Twelve coils are wound over the teeth of a motor's stator. At the front end something must keep the wire off the steel and hold the end turns in place, out of the rotor's bore. One per motor, 10,000 a year.

From the shaft axis and the stack's end face:
- Teeth are 4.2 mm wide. The slots run from 17 to 24.9 mm radius, with 2.2 mm mouths. The bore is 32 mm.
- Slot paper, 0.2 mm thick, stands 0.4 mm out of the stack.
- Notches 2.5 mm wide and 1 mm deep lie in the slot bottoms at 15, 105, 195 and 285 degrees.
- The end turns build up 1.4 mm at a tooth's inner end and 3.1 mm at its outer end.
- The housing leaves 52.4 mm across at the stack and 51.9 mm at 5 mm from it. A bearing boss 32 mm across stands in the middle.
- The winding runs at about 110 °C and is varnished.

Heat and thin walls settle the material: glass-filled PPS, injection moulded, parted at the face that lies on the stack.

A 1.2 mm floor covers the tooth ends. The turns then reach 2.6 mm at the inner end and 4.3 mm at the outer, so the inner guard is 2.9 mm high and the rim 5 mm. Both are about 1 mm thick. The guard stands 16.2 mm from the axis, outside the bore and clear of the bearing boss. The rim is 51.5 mm across at its foot and narrows by half a degree, for the mould and the tapering housing.

A rebate 0.6 mm deep follows the slots and takes the paper's standing edge, so no steel shows between paper and plastic. Four pegs, 2 mm long and 0.9 mm thick, enter the notches and hold the cap in line with the teeth while the needle winds.

The model, in FreeCAD:

```python
"""Insulator."""

import math
import FreeCAD as App
import Part
from FreeCAD import Vector

TEETH = 12
TOOTH_W = 4.2
SHOE = 17
SLOT_R = 24.9
SLOT_MOUTH = 2.2
LINER = 0.2
INSULATOR_D, INSULATOR_H, INSULATOR_FLOOR, INSULATOR_REBATE, INSULATOR_DRAFT = 51.5, 5, 1.2, 0.6, 0.5
GUARD_IN = 16.2
GUARD_H = 2.9
KEY_PEG_W = 2.4
KEY_PEG_T = 0.9
KEY_PEG_L = 2
KEY_PEG_ANGLES = (15, 105, 195, 285)

AXIS = Vector(0, 0, 1)


def tan(angle):
    return math.tan(math.radians(angle))


def drafted(low, high):
    """A flat-sided solid between two outlines with matching corners."""
    faces = [Part.Face(Part.makePolygon(points + points[:1])) for points in (low, high)]
    for i in range(len(low)):
        faces.append(Part.Face(Part.makePolygon([low[i - 1], low[i], high[i], high[i - 1], low[i - 1]])))
    solid = Part.Solid(Part.Shell(faces))
    if solid.Volume < 0:
        solid.reverse()
    return solid


def around(shape, start=0.0):
    """Twelve copies of a shape about the axis."""
    return [shape.rotated(Vector(), AXIS, start + i * 360 / TEETH) for i in range(TEETH)]


def slots():
    """The twelve winding slots, as deep as the rebate."""
    ring = Part.makeCylinder(SLOT_R, INSULATOR_REBATE)
    core = drafted(twelve_sided(SHOE, 0), twelve_sided(SHOE, INSULATOR_REBATE))
    tooth = Part.makeBox(SLOT_R, TOOTH_W, INSULATOR_REBATE, Vector(SLOT_R / 2, -TOOTH_W / 2, 0))
    return ring.cut([core] + around(tooth))


def open_slot(z):
    """The outline at z of a lined slot with its mouth, along +x and open past the rim."""
    grow = (z - height) * tan(INSULATOR_DRAFT)
    inset = LINER - z * tan(INSULATOR_DRAFT)
    mouth = (SLOT_MOUTH + 0.2) / 2 + grow
    flat = SHOE + inset
    side = TOOTH_W / 2 + inset
    c = math.cos(math.pi / TEETH)
    s = math.sin(math.pi / TEETH)
    half = [(SHOE - 3 - grow, -mouth), ((flat - mouth * s) / c, -mouth)]
    # the side of the tooth, from the shoe outwards
    half += [(x * c + side * s, side * c - x * s) for x in (flat, 35)]
    return [Vector(x, y, z) for x, y in half] + [Vector(x, -y, z) for x, y in reversed(half)]


def key_pegs():
    """An insulator's four pegs."""
    peg = Part.makeBox(2 * KEY_PEG_T, KEY_PEG_W, KEY_PEG_L, Vector(SLOT_R - KEY_PEG_T, -KEY_PEG_W / 2, -KEY_PEG_L))
    bore = Part.makeCylinder(SLOT_R, KEY_PEG_L, Vector(0, 0, -KEY_PEG_L))
    return [peg.rotated(Vector(), AXIS, angle).cut(bore) for angle in KEY_PEG_ANGLES]


def twelve_sided(across, z):
    """Its sides lie square to the teeth, so far from the axis."""
    r = across / math.cos(math.pi / TEETH)
    angles = [(2 * i + 1) * math.pi / TEETH for i in range(TEETH)]
    return [Vector(r * math.cos(a), r * math.sin(a), z) for a in angles]


inside = GUARD_IN
height = GUARD_H
slope = tan(INSULATOR_DRAFT)

# floor and guard, with the bore and the slots through them
floor = Part.makeCylinder(INSULATOR_D / 2, INSULATOR_FLOOR)
guard = drafted(
    twelve_sided(SHOE + LINER, INSULATOR_FLOOR),
    twelve_sided(SHOE + LINER - (height - INSULATOR_FLOOR) * slope, height),
)
bore = drafted(twelve_sided(inside - height * slope, 0), twelve_sided(inside, height))
slot = drafted(open_slot(0), open_slot(height))
web = floor.fuse(guard).cut([bore] + around(slot, 180 / TEETH))

# the rim's hollow leaves the floor and guard standing
hollow = Part.makeCone(SLOT_R - LINER, SLOT_R - LINER + INSULATOR_H * slope, INSULATOR_H).cut(web)
cap = Part.makeCone(INSULATOR_D / 2, INSULATOR_D / 2 - INSULATOR_H * slope, INSULATOR_H).cut(hollow)
cap = cap.cut(slots())
cap = cap.multiFuse(key_pegs()).removeSplitter()

result = cap
Part.show(result)
```
